- Covers eight punched-down wires on a network jack and keeps them from rising. Pressed on by hand, removable.
- Datum: centre of the terminal field; x along the rows, depths measured down from the tooth tops (mm).
- Teeth: two rows at y ±6, each 16 long and 4.2 thick. Wire slots at x ±2 and ±6, 0.9 wide at the top, 0.8 at their floor, 5.7 down.
- In each slot: a wire up to 1.1 thick on the floor, and a metal blade 0.4 thick at y ±6, its top 2.9 down.
- Lugs to hold on to: at x 0, 1.4 wide, reaching y ±8.15, flat undersides 3.2 down. Each stands in an upright groove of its own width, cut into the teeth's outer face back to y ±7.5 and open below the lug.
- Below the teeth: a shelf 17.7 wide, 5.8 down; the jack's rim is 7.1 down.
- Cable between the rows, leaving at one end; stripped pairs may leave upward instead.
- Room: 20 wide, 18 long, 3 above the teeth.
- Indoors, V-0. 1,000,000 a year.

The wires sit deep in narrow slots, so the cap needs long thin ribs to reach them. I mould it in PA6 V0, which flows well into thin sections and tolerates the bending of a snap.

There are eight ribs, 0.65 mm thick at the tip. They end 4.5 mm below the tooth tops, 1.2 mm above the slot floors, so the cap seats over 1.1 mm wire. A fork 1.2 mm wide and 3.5 mm deep lets each rib straddle its blade.

Both halves hang from a bridge 1.7 mm thick and swing outward as the catches pass the lugs. The catches overlap them by 0.3 mm and have 0.2 mm of overtravel. Windows in the roof let the tool form the catches in a straight pull, with no slides.

The middle is open at both ends for the cable. A keyhole of 5.4 mm, entered through a 3 mm throat, lets the stripped pairs out upward. Thin skirts overlap the shelf's sides.

The part in CadQuery (millimetres):

```python
"""Cap, on its back: z = 0 at its top, x and y from the centre of the terminal field.

Seated, the tooth tops are at z = 1.7, and depths below them run along +z.
"""

from math import radians, tan
import cadquery as cq

DRAFT = 0.5
PLAY = 0.05
TOOTH_TOP = 16.3
ROW_Y = 6
ROW_W = 4.2
SLOTS = 4
SLOT_PITCH = 4
GROOVE_W = 1.4
LUG_Z = 13.1
CAP_L, CAP_H, CAP_R, CAP_ROOF = 16.2, 8.4, 1, 1.7
CAP_W, CAP_WALL, CAP_GAP = 19.6, 0.8, 5.6
CAP_RIB_H, CAP_RIB_T = 6.2, 0.65  # seated, the ribs end 1.2 above the slots' floors, on the wires
CAP_OUTER_PLAY, CAP_INNER_PLAY = 0.1, 0.3  # beside the teeth: each half swings out about the bridge as its catch passes
FORK_W, FORK_DEPTH = 1.2, 3.5
CATCH_W, CATCH_OUT, CATCH_RAMP, CATCH_PLAY = 1.1, 0.35, 0.5, 0.2  # 0.3 over the lug, with overtravel for thick wires
CATCH_WINDOW = 1.2  # in the roof, for the steel that forms the catch
KEYHOLE_D, KEYHOLE_X, KEYHOLE_THROAT, KEYHOLE_LEAD = 5.4, -0.8, 3, 4.6


def gain(length):
    """What the draft adds to a side over this length."""
    return length * tan(radians(DRAFT))


SLOT_X = [(k - (SLOTS - 1) / 2) * SLOT_PITCH for k in range(SLOTS)]
CAP_INNER, CAP_OUTER = ROW_Y - ROW_W / 2 - CAP_INNER_PLAY, ROW_Y + ROW_W / 2 + CAP_OUTER_PLAY
CATCH_Z0 = CAP_ROOF + TOOTH_TOP - LUG_Z + CATCH_PLAY


def drafted(length, width, top, bottom, y=0):
    """A block that narrows downwards, given by its size at the top."""
    return cq.Workplane("YX", origin=(0, y, top)).rect(width, length).extrude(top - bottom, taper=DRAFT)


def cap_outline():
    """The cap's drafted outer body."""
    return drafted(CAP_L, CAP_W, CAP_H, 0)


def catch_room():
    """The windows in the cap's roof, and the room from there to the catches."""
    return (
        cq.Workplane("YZ")
        .polyline([(CAP_OUTER - CATCH_WINDOW, 0), (CAP_OUTER + gain(CATCH_Z0), 0), (CAP_OUTER, CATCH_Z0),
                   (CAP_OUTER - CATCH_OUT, CATCH_Z0 + CATCH_RAMP),
                   (CAP_OUTER - CATCH_WINDOW + gain(CATCH_Z0 + CATCH_RAMP), CATCH_Z0 + CATCH_RAMP)])
        .close()
        .extrude(GROOVE_W / 2, both=True)
        .mirror("XZ", union=True)
    )


cap = cap_outline().faces("<Z").edges("|X").fillet(CAP_R)

# skirts
cap = cap.cut(drafted(2 * CAP_L, CAP_W - 2 * CAP_WALL, CAP_H, CAP_RIB_H))

# a channel for each row of teeth, and the room for the cable
for side in (-1, 1):
    cap = cap.cut(drafted(2 * CAP_L, CAP_OUTER - CAP_INNER, CAP_RIB_H, CAP_ROOF, side * (CAP_INNER + CAP_OUTER) / 2))
cap = cap.cut(drafted(2 * CAP_L, CAP_GAP, CAP_RIB_H, CAP_ROOF))

# ribs that hold the wires down, forked round the IDCs
rib_foot = CAP_RIB_T + 2 * gain(CAP_RIB_H - CAP_ROOF)
rib = (
    cq.Workplane("XZ")
    .polyline([(rib_foot / 2, CAP_ROOF), (CAP_RIB_T / 2, CAP_RIB_H), (-CAP_RIB_T / 2, CAP_RIB_H), (-rib_foot / 2, CAP_ROOF)])
    .close()
    .extrude(ROW_Y - CAP_INNER + PLAY, both=True)
)
for x in SLOT_X:
    for y in (-ROW_Y, ROW_Y):
        cap = cap.union(rib.translate((x, y, 0)))
forks = (
    cq.Workplane("YZ")
    .pushPoints([(-ROW_Y, CAP_RIB_H), (ROW_Y, CAP_RIB_H)])
    .slot2D(2 * FORK_DEPTH, FORK_W, 90)
    .extrude(CAP_L, both=True)
)
cap = cap.cut(forks)

# catches
catches = (
    cq.Workplane("YZ")
    .polyline([(CAP_OUTER, CAP_RIB_H), (CAP_OUTER - CATCH_OUT, CAP_RIB_H - CATCH_OUT),
               (CAP_OUTER - CATCH_OUT, CATCH_Z0), (CAP_OUTER, CATCH_Z0)])
    .close()
    .extrude(CATCH_W / 2, both=True)
    .mirror("XZ", union=True)
)
cap = cap.union(catches).cut(catch_room())

# keyhole for the cable
x = KEYHOLE_LEAD - CAP_L / 2
keyhole = (
    cq.Workplane("XY")
    .polyline([(-CAP_L / 2, -KEYHOLE_D / 2), (x, -KEYHOLE_THROAT / 2), (KEYHOLE_X, -KEYHOLE_THROAT / 2),
               (KEYHOLE_X, KEYHOLE_THROAT / 2), (x, KEYHOLE_THROAT / 2), (-CAP_L / 2, KEYHOLE_D / 2)])
    .close()
    .extrude(CAP_ROOF)
    .union(cq.Workplane("XY").center(KEYHOLE_X, 0).circle(KEYHOLE_D / 2).extrude(CAP_ROOF))
)
cap = cap.cut(keyhole)

result = cap
```
